To keep a robot's gripper level, this link ties a crank at the elbow to a horn on the wrist, both with parallel pivots, 750 mm apart. Each pivot is a 20 mm pin carrying two sealed bearings 20 x 42 x 12 mm, and both pins are held in lugs on the same side, with their faces 17 mm from the link's middle plane. It is pulled and pushed with up to 4 kN when the arm stops hard with a full carton, nothing stands between the pivots, and every kilogram here loads the shoulder drive; 200 a year are built, for a dusty hall.

With a clear line between the pivots the link can be straight, so it sees only tension and compression. Buckling sets its section.

It is sand-cast in ductile iron, 38 mm deep and 22 mm thick. Four pockets in each flank, 140 mm long and 6 mm deep, save weight and leave a 10 mm web between two 9 mm edges. Across the thin direction that section buckles at about π² × 165,000 × 17,600 / 750² = 51 kN, more than twelve times the load. Lands 25 mm long between the pockets tie the edges together.

The eyes are 64 mm across and 28 mm wide, 3 mm clear of the lugs. They are cast solid, faced, and bored 42 mm from the side away from the lugs, so both are machined from the same side. Six M3 threads around each take a dust cap.

The part in CadQuery (millimetres):

```python
"""Upper rod."""

import math
import cadquery as cq

FOREARM = 750
DRAFT = 1.5
STOCK = 3
LEAD_IN = 0.5
PITCH = {3: 0.5}
TAP_DRILL = {3: 2.5}
EYE_D = 64
EYE_W = 28
SHANK_T = 22
UPPER_ROD_W = 38
POCKET_DEPTH = 6
UPPER_POCKETS, UPPER_POCKET_L, UPPER_POCKET_PITCH = 4, 140, 165
ROD_BEARING = (20, 42, 12)


def drafted(length, width, height, r, edge):
    """A cast prism that narrows upward from z = 0, where its top edge is rounded."""
    face = cq.Sketch().rect(length, width).vertices().fillet(r)
    return (
        cq.Workplane("XY")
        .placeSketch(face)
        .extrude(height, taper=DRAFT)
        .faces(">Z")
        .edges()
        .fillet(edge)
    )


def lean(height):
    return abs(height) * math.tan(math.radians(DRAFT))


def barrel(x, r, h):
    """A round cast boss across the parting."""
    return (
        cq.Workplane("XZ", origin=(x, 0, 0))
        .polyline([(0, -h), (r - lean(h), -h), (r, 0), (r - lean(h), h), (0, h)])
        .close()
        .revolve(360, (0, 0, 0), (0, 1, 0))
    )


ROD_CAP_CIRCLE = 52


def upper_rod_skin():
    half = drafted(FOREARM, UPPER_ROD_W, SHANK_T / 2, 6, 3).translate((FOREARM / 2, 0, 0))
    part = half.union(half.mirror("XY"))

    # Rounds the inside corner round each eye
    for x, toward in ((0, 1), (FOREARM, -1)):
        part = part.union(barrel(x, EYE_D / 2, EYE_W / 2 + STOCK))
        near, far = sorted((x + toward * 22, x + toward * 33))
        corner = cq.selectors.BoxSelector((near, -21, -13), (far, 21, 13), boundingbox=True)
        part = part.edges(corner).fillet(3)

    pocket = drafted(UPPER_POCKET_L, UPPER_ROD_W - 18, POCKET_DEPTH + 1, 6, 3)
    for k in range(UPPER_POCKETS):
        x = FOREARM / 2 + (k - (UPPER_POCKETS - 1) / 2) * UPPER_POCKET_PITCH
        lower = pocket.translate((x, 0, -SHANK_T / 2 - 1))
        part = part.cut(lower).cut(lower.mirror("XY"))
    return part


def rod_eye(part, x):
    """Bores the eye for its bearings and taps it for its cap."""
    face = EYE_W / 2
    seat, way = ROD_BEARING[1] / 2, ROD_BEARING[1] / 2 - 3
    floor = face - (2 * ROD_BEARING[2] + 1)
    bore = (
        cq.Workplane("XZ", origin=(x, 0, 0))
        .polyline([
            (0, -face),
            (way + LEAD_IN, -face),
            (way, -face + LEAD_IN),
            (way, floor),
            (seat, floor),
            (seat, face - LEAD_IN),
            (seat + LEAD_IN, face),
            (0, face),
        ])
        .close()
        .revolve(360, (0, 0, 0), (0, 1, 0))
    )
    # cap screws: a bolt circle that straddles the centre line
    d, thread = 3, 8
    return (
        part.cut(bore)
        .copyWorkplane(cq.Workplane("XY", origin=(x, 0, face)))
        .polarArray(ROD_CAP_CIRCLE / 2, 30, 360, 6)
        .cboreHole(TAP_DRILL[d], d, thread, thread + 3 * PITCH[d])
    )


def make_upper_rod():
    # both faces of the eyes are machined to width
    width = cq.Workplane("XY", origin=(FOREARM / 2, 0, 0)).box(FOREARM + 2 * EYE_D, 2 * EYE_D, EYE_W)
    part = upper_rod_skin().intersect(width)
    for x in (0, FOREARM):
        part = rod_eye(part, x)
    return part


result = make_upper_rod()
```
